An M8 electrical socket on the side of a robot's tool flange is screwed into a thin aluminium wall, and this part lies under its 11 mm collar as a firm seat. The wall has a milled flat, 32 mm long and 14 mm high, with the socket's thread in the middle and two M2 threads, 3.8 mm long and open behind, 11 mm to each side; the socket's threaded shank is 6 mm long and must still fill the 2.3 mm wall. Only the tug of a light cable loads the part, in a dusty hall with some splashes, and 1,000 are needed a year.

Thickness is the main choice, because it uses up the socket's shank. At 2 mm, 4 mm of shank remains, which fills the 2.3 mm wall. M2 screws 6 mm long then reach 4 mm in and fill their threads.

The outline is 31 x 13 mm, so the plate lies wholly on the flat, with 0.5 mm to spare above and below. Its corners are rounded to 3 mm, which leaves no sharp point for a passing hand.

The 8.2 mm hole clears the shank but not the 11 mm collar, which clamps the plate. Two 2.4 mm holes take the screws. A flat shape like this is cut by laser from 5052 sheet without any tool, then tumbled.

CAD program (build123d, mm):

```python
"""Socket plate."""

from build123d import *

CLEARANCE = {2: 2.4, 3: 3.4, 4: 4.5, 5: 5.5, 6: 6.6, 8: 9}
SOCKET_PLATE, SOCKET_SCREW_X = (31, 13, 2), 11

with BuildPart() as plate:
    with BuildSketch():
        RectangleRounded(*SOCKET_PLATE[:2], 3)
        Circle(4.1, mode=Mode.SUBTRACT)
        with Locations((-SOCKET_SCREW_X, 0), (SOCKET_SCREW_X, 0)):
            Circle(CLEARANCE[2] / 2, mode=Mode.SUBTRACT)
    extrude(amount=SOCKET_PLATE[2])

result = plate.part
```
